- A vertical tool slide in a dispensing robot has screw heads and key holes in its front. This part keeps splashes out of them.
- The slide is 70 wide and 136 high. Its front face is flat between x = ±31, measured from the middle; outside that it steps back 2 mm.
- All openings to be covered lie within x = ±26 and from 45 to 127 above the slide's foot. Their screw heads are sunk.
- M3 threads, 6 deep, are ready at x = ±27.5, 27 and 115 above the foot.
- The slide runs up and down 52 mm behind a fixed cover, whose inner face is 3.8 mm ahead of the slide's front. Fastener heads included, nothing may touch it.
- It carries no load, but comes off when the guide's screws need a key. The cover is lifted off first.
- Quantity: 400 a year.

A flat sheet is enough, because the screw heads behind it are sunk. I cut it by laser from 1.2 mm steel, 66 wide and 132 high, tumble the edges and zinc it.

The thickness comes from the 3.8 mm gap. Sheet and button heads together take 1.2 + 1.65 = 2.85, so 0.95 stays free to the cover along the whole stroke. A folded or dished shield would use that up.

At ±33 the sheet reaches 2 mm past the flat face on each side and hangs over the slide's steps, so liquid that runs to its edge isn't led onto the screws' face. It starts 4 above the foot and ends level with the slide's top, well beyond the openings. Four 3.4 holes match the threads, and the corners are rounded by 1. The upper two screws stay behind the cover along the whole stroke, so the cover comes off first; then, with the sheet's four screws out, every key hole is open.

The model, in build123d:

```python
"""Slide shield. Keeps splashes off the slide's screws."""

from build123d import *

SHEET = 1.2  # all covers
CLEAR = {3: 3.4, 4: 4.5, 5: 5.5, 6: 6.6}
SLIDE_LONG = 136
SHIELD_HALF, SHIELD_GAP, SHIELD_SCREWS = 33, 4, [(x, z) for x in (-27.5, 27.5) for z in (27, 115)]
UP = (0, 0, 1)
RIGHT = (1, 0, 0)
REAR = (0, 1, 0)
CUT = Mode.SUBTRACT


def on(point, out=UP):
    """The place at a point of a face, its z along the face's outward normal."""
    return Location(Plane(point, (1, 0, 0) if abs(Vector(out).X) < 0.5 else (0, round(Vector(out).X), 0), out))


def square(x0, x1, y0, y1, radius=0):
    return [(x0, y0, radius), (x1, y0, radius), (x1, y1, radius), (x0, y1, radius)]


def outline(corners, plane=Plane.XY):
    """A sketch through corners (a, b) or (a, b, radius)."""
    with BuildSketch(plane) as sketch:
        Polygon(*[c[:2] for c in corners], align=None)
        for a, b, *radius in corners:
            if any(radius):
                fillet(sketch.vertices().sort_by_distance((a, b, 0))[0], radius[0])
    return sketch.sketch


def prism(corners, axis, low, high, mode=Mode.ADD):
    """Extrudes an outline from low to high along z (corners in x, y), y (x, z) or x (y, z)."""
    plane, way = {"z": (Plane.XY.offset(low), UP), "y": (Plane.XZ.offset(-low), REAR), "x": (Plane.YZ.offset(low), RIGHT)}[axis]
    extrude(outline(corners, plane), high - low, dir=way, mode=mode)


def drilled(points, out, d, depth):
    with Locations([on(p, out) for p in points]):
        Cylinder(d / 2, depth, align=(Align.CENTER, Align.CENTER, Align.MAX), mode=CUT)


with BuildPart() as shield:
    prism(square(-SHIELD_HALF, SHIELD_HALF, SHIELD_GAP, SLIDE_LONG, 1), "y", -SHEET, 0)
    drilled([(x, 0, z) for x, z in SHIELD_SCREWS], REAR, CLEAR[3], SHEET)

result = shield.part
```
